Water jets must not reach the encoder at the back of a servo motor. Design its cover. Datum: open edge z=0, +z rearward, +y up, mm.
- Edge presses a gasket: outline four 37 wide flats on 60 square, waist Ø59, bore Ø49.8.
- Four M3 screws at (14.5, 26) and every 90°; heads Ø5.6 bear at z=25.1 on steel sleeves Ø4.5 that run down to metal at z=−0.9.
- Flush bolt heads lie under the gasket at (−14.5, 26) and every 90°.
- A metal step Ø49.6 enters to z=3.1.
- Encoder inside: Ø48.4 to z=21.5, wires behind it to z=30.3.
- Lead outlet on top at y=30, centre z=7.1: foot 23 across, 10 long. A plug 8.6x3.4 passes under it. Two 2.2 tapping screws at x=±8.8 reach 4.6 deep.
- Rear end within z=48. 50,000 a year.

A deep cup with a shaped edge, at this volume, is a moulding. I use flame-retardant PBT-GF30, walls about 2 and draft 1°. The cup is 32.6 long and its floor starts at z=30.6, just behind the wires.

Plastic under a screw head creeps, so the steel sleeves take the preload. Their holes grip only over the last 3 below the heads and widen toward the open edge. Notches down to z=25.1 let the heads sit on the sleeves, with 3.2 from each axis to the notch wall.

Columns of 4.8 radius stand round the screws and over the bolt heads. They press the gasket there, and their inner sides centre the cover on the metal step with under 0.2 of play. Those over the bolts are cored to avoid thick plastic.

The sides lean with the draft, so the outlet gets a raised level seat. A 10 x 5.4 opening passes the plug, and the screw holes are 5.3 deep and blind. One slide forms all of these.

The model, in CadQuery:

```python
"""Encoder cover."""

from math import radians, tan
import cadquery as cq

SQUARE, RIB, WAIST_D = 60, 37, 59
RELIEF_R, RIB_R = 3, 1.5
GASKET_AT = 91
LENGTH = 124.5
PRESS = 0.03
ROOT_R = 0.6  # in the inside corners of castings and mouldings
DRAFT_PLASTIC = 1
GASKET_GAP = 0.9
COVER_SLEEVE = (4.5, 3.2)
TAPPING_PILOT = 1.75
BOLT_OFFSET, BOLT_HEIGHT = 14.5, 26
COVER_AT = GASKET_AT + GASKET_GAP
COVER_L, COVER_WALL, COVER_EDGE_R = LENGTH - COVER_AT, 2, 1
NOTCH_AT, NOTCH_ROOM = 117, 3.2  # room from each screw's axis to the notch's walls
COLUMN_R, COLUMN_CORE_D, SLEEVE_GRIP = 4.8, 5, 3  # round each screw and over each tie bolt
PLUG_WAY = (10, 5.4)  # under the outlet; the encoder plug passes it
PAD_W, PAD_DEPTH, PAD_START, PAD_HOLE = 4.4, 6.2, 3.8, 5.3  # blind bosses under the outlet's screws
BLOCK_AT = 99
BLOCK_L = 10
BLOCK_W = 23
BLOCK_R = 2
BLOCK_SPAN = 17.6


def pinwheel(offset, height=BOLT_HEIGHT):
    """Four places, one in an end of each rib."""
    return [(offset, height), (-height, offset), (-offset, -height), (height, -offset)]


BLOCK_HOLES = [side * BLOCK_SPAN / 2 for side in (-1, 1)]
NOTCHES = pinwheel(BOLT_OFFSET + NOTCH_ROOM, BOLT_HEIGHT + NOTCH_ROOM)


def rounded_rects(points, width, height, radius):
    """A rounded rectangle at each point."""
    return cq.Sketch().push(points).rect(width, height).reset().vertices().fillet(radius)


def cones(points, bottom_r, top_r, height):
    """An upright cone at each point."""
    cone = cq.Solid.makeCone(bottom_r, top_r, height)
    return cq.Workplane().pushPoints(points).eachpoint(lambda loc: cone.moved(loc))


def body_outline():
    """Four flats on a round waist; the reliefs between them give way to the mounting bolts."""
    return (
        cq.Sketch()
        .rect(SQUARE, RIB)
        .rect(RIB, SQUARE)
        .circle(WAIST_D / 2)
        .clean()
        .vertices("not(<X or >X or <Y or >Y)")
        .fillet(RELIEF_R)
        .reset()
        .vertices("<X or >X or <Y or >Y")
        .fillet(RIB_R)
        .reset()
    )


def cover_mouth():
    """The opening of the cover: its outline less the wall, up to the screws in each rib."""
    return (
        cq.Sketch()
        .circle(WAIST_D / 2 - COVER_WALL)
        .rect(2 * BOLT_OFFSET, SQUARE - 2 * COVER_WALL)
        .rect(SQUARE - 2 * COVER_WALL, 2 * BOLT_OFFSET)
        .clean()
    )


def cover_room():
    """The room inside the cover"""
    depth, housing = COVER_L - COVER_WALL, NOTCH_AT - COVER_AT - COVER_WALL
    room = cq.Workplane().placeSketch(cover_mouth()).extrude(depth - ROOT_R, taper=DRAFT_PLASTIC)
    # eases the corner at the floor
    easing = cq.Solid.extrudeLinear(room.faces(">Z").val(), cq.Vector(0, 0, ROOT_R), 45)
    # columns press the gasket all round each screw, and centre the cover
    columns = cones(
        pinwheel(BOLT_OFFSET) + pinwheel(-BOLT_OFFSET),
        COLUMN_R,
        COLUMN_R + depth * tan(radians(DRAFT_PLASTIC)),
        depth,
    )
    # walls round the notches
    wall_w = 4 * NOTCH_ROOM + 2 * COVER_WALL
    walls = (
        cq.Workplane(origin=(0, 0, depth))
        .placeSketch(rounded_rects(NOTCHES, wall_w, wall_w, NOTCH_ROOM))
        .extrude(housing - depth, taper=DRAFT_PLASTIC)
    )
    # ribs that take the outlet's screws
    pads = (
        cq.Workplane(origin=(0, 0, PAD_START))
        .placeSketch(rounded_rects([(x, SQUARE / 2) for x in BLOCK_HOLES], PAD_W, 2 * PAD_DEPTH, 0.8))
        .extrude(depth, taper=-DRAFT_PLASTIC / 2)
    )
    return room.union(cq.Workplane(obj=easing)).cut(columns).cut(walls).cut(pads)


floor = NOTCH_AT - COVER_AT
seat = cq.Workplane("XZ", origin=(0, SQUARE / 2, BLOCK_AT - COVER_AT))

cover = (
    cq.Workplane()
    .placeSketch(body_outline())
    .extrude(COVER_L, taper=DRAFT_PLASTIC)
    .faces(">Z")
    .edges()
    .fillet(COVER_EDGE_R * 0.8)
)

# level seat for the outlet
cover = cover.union(
    seat.placeSketch(rounded_rects([(0, 0)], BLOCK_W, BLOCK_L, BLOCK_R)).extrude(COVER_WALL / 2, combine=False)
)
cover = cover.cut(cover_room())

# notches for the screw heads
cover = cover.cut(
    cq.Workplane(origin=(0, 0, floor))
    .placeSketch(rounded_rects(NOTCHES, 4 * NOTCH_ROOM, 4 * NOTCH_ROOM, NOTCH_ROOM - 1))
    .extrude(COVER_L, taper=-DRAFT_PLASTIC)
)

sleeve_r = (COVER_SLEEVE[0] - PRESS) / 2
cover = cover.cut(cq.Workplane().pushPoints(pinwheel(BOLT_OFFSET)).circle(sleeve_r).extrude(floor))
cover = cover.cut(cones(pinwheel(BOLT_OFFSET), COVER_SLEEVE[0] / 2 + 0.2, sleeve_r, floor - SLEEVE_GRIP))

# the columns over the tie bolts are cored
cover = cover.cut(
    cones(pinwheel(-BOLT_OFFSET), COLUMN_CORE_D / 2, COLUMN_CORE_D / 2 - 0.4, COVER_L - COVER_WALL)
)

cover = cover.cut(
    seat.placeSketch(rounded_rects([(0, 0)], *PLUG_WAY, 1.5)).extrude(
        2 * COVER_WALL, combine=False, taper=DRAFT_PLASTIC
    )
)
cover = cover.cut(
    seat.pushPoints([(x, 0) for x in BLOCK_HOLES]).circle(TAPPING_PILOT / 2).extrude(PAD_HOLE, combine=False)
)

result = cover
```
